- Purpose: rear end of a counterbalance drum. It takes the pull of four tie rods and passes it into the drum's tube.
- Datum: the drum's axis, x level.
- Tube: 324 mm outside, 5 mm wall. Its end must be held centrally.
- Tie rods: M16, at (±150, ±90) mm, with nuts on the outer side. Together they carry up to 53 kN besides their preload.
- Inspection: the middle must stay open. A separate round cap closes it, held by four M8 screws on a 264 mm circle at 45°.
- Room: walls at x = ±191 mm.
- The drum swings slowly; dusty air, 10 to 55 °C.
- 1,500 are needed each year.

The tie rods sit outside the tube, so the plate bends at its four corners. Each rod brings 13.3 kN at 15.4 mm from the middle of the tube's wall, or 205 N m. Its preload bends the plate too, and must be above 13.3 kN to keep the joints shut. With 25 kN of preload a rod pulls at most 38.3 kN, which makes 590 N m. Spread over 55 mm of plate, 17 mm thick under the groove, that is 223 MPa; S355 of this thickness yields at 345 MPa. A 20 mm S355 plate takes this without ribs, but not the 80 kN or so that an M16 rod could be drawn up to: the nuts are tightened to 25 kN, about 80 N m.

The outline is cut by laser: 344 mm wide, about 360 mm high, with rounded corners round the rods and a curved top and bottom that follow the tube. It stays 19 mm clear of the walls.

A groove 3 mm deep and 7 mm wide takes the tube's end. Its outer diameter, 324.6 mm, centres the tube with 0.3 mm of play all round, and 17 mm of plate is left under it.

The opening is 230 mm. The cap's M8 threads go right through the plate, and the same holes screw it down while the groove is milled.

CAD program (FreeCAD, mm):

```python
"""Drum rear plate."""

import math
import FreeCAD as App
import Part
from FreeCAD import Vector

CLEAR = {3: 3.4, 4: 4.5, 5: 5.5, 6: 6.6, 8: 9, 10: 11, 12: 13.5, 16: 17.5, 20: 22, 24: 26}


def polar(radius, angle):
    return radius * math.cos(math.radians(angle)), radius * math.sin(math.radians(angle))


def spaced(count, start=0):
    return tuple(start + 360 * k / count for k in range(count))


def sleeve(bore, d, start, end):
    base = Vector(0, 0, start)
    return Part.makeCylinder(d / 2, end - start, base).cut(Part.makeCylinder(bore / 2, end - start, base))


DRUM_D = 324
DRUM_WALL = 5
END_PLATE = 20
DRUM_SUNK = 3
TIE_SPOTS = [(150, 90), (-150, 90), (-150, -90), (150, -90)]
CAP_SPOTS = [polar(132, a) for a in spaced(4, 45)]
REAR_PLATE_BLANK = (230, 208)
TUBE_GROOVE = sleeve(DRUM_D + 0.6 - 2 * (DRUM_WALL + 2), DRUM_D + 0.6, END_PLATE - DRUM_SUNK, END_PLATE)
CAP_SCREWS = [Part.makeCylinder(8 / 2, END_PLATE, Vector(*p, 0)) for p in CAP_SPOTS]
TIE_RODS = [Part.makeCylinder(CLEAR[16] / 2, END_PLATE, Vector(*p, 0)) for p in TIE_SPOTS]
REAR_PLATE_CUTS = [TUBE_GROOVE, *CAP_SCREWS, *TIE_RODS]


def end_plate_blank(hole, peak):
    x, y = TIE_SPOTS[0]
    corners = [(x + 22, y + 14), (0, peak), (-x - 22, y + 14), (-x - 22, -y - 14), (0, -peak), (x + 22, -y - 14)]
    outline = Part.makePolygon([Vector(*c, 0) for c in [*corners, corners[0]]])
    plate = Part.Face(outline).extrude(Vector(0, 0, END_PLATE))
    upright = [e for e in plate.Edges if abs(e.CenterOfMass.z - END_PLATE / 2) < 1e-6]
    plate = plate.makeFillet(22, [e for e in upright if abs(e.CenterOfMass.x) > 1])
    upright = [e for e in plate.Edges if abs(e.CenterOfMass.z - END_PLATE / 2) < 1e-6]
    plate = plate.makeFillet(165, [e for e in upright if abs(e.CenterOfMass.x) < 1])
    return plate.cut(Part.makeCylinder(hole / 2, END_PLATE))


blank = end_plate_blank(*REAR_PLATE_BLANK)

result = blank.cut(REAR_PLATE_CUTS)
Part.show(result)
```
